A satellite receiver with a built-in compass, 28 x 28 x 9 mm and 16 g, needs a level seat high in the nose of a small outdoor quadcopter, on tape, where nothing near it disturbs the compass. From the receiver's centre, y rearward, four pillars with M3 threads and tops 5.5 mm across flats end at one height at (±17, 23) and (±20, -23), and a self-adhesive cable clip, 8 x 8 mm, goes underneath at (-6.5, 19). The canopy leaves 56 mm of width there; temperatures run from -10 to 50 °C, and 500 are built a year.

The compass decides the material. ABS is neither magnetic nor conductive, so it adds no field of its own and no eddy currents. With 16 g to carry, strength isn't an issue, and 1.5 mm sheet is enough.

A flat plate does the whole job, so it is routed from sheet and needs no tool of its own at 500 a year. A laser won't do: ABS melts at the cut and gives off toxic fumes, hydrogen cyanide among them. It measures 48 x 56 mm with 5 mm corners. That leaves 4 mm to the canopy on each side, and at least 4 mm from the centre of each hole to the edge.

The holes are 3.4 mm, which lets the M3 screws find four pillars that never stand exactly in place. The pairs are 34 and 40 mm apart, following the pillars. The middle stays unbroken, so the receiver's tape and the clip's pad get full contact.

CAD program (build123d, mm):

```python
"""Shelf."""

from build123d import *

M3_CLEAR = 3.4
REGULATOR_Y = -82
REGULATOR_HOLES = [(s * 20, y) for y in (-22, 4) for s in (-1, 1)]
SHELF_Y = -55
SHELF_SIZE = (48, 56)
SHELF_T = 1.5
PILLARS = [(-17, -32), (17, -32)]
REGULATOR_SCREWS = [(x, REGULATOR_Y + y) for x, y in REGULATOR_HOLES]
SHELF_SCREWS = PILLARS + REGULATOR_SCREWS[2:]


def shelf_face():
    with BuildSketch() as face:
        RectangleRounded(*SHELF_SIZE, 5)
        with Locations(*[(x, y - SHELF_Y) for x, y in SHELF_SCREWS]):
            Circle(M3_CLEAR / 2, mode=Mode.SUBTRACT)
    return face.sketch


with BuildPart() as part:
    extrude(shelf_face(), amount=SHELF_T)

result = part.part
```
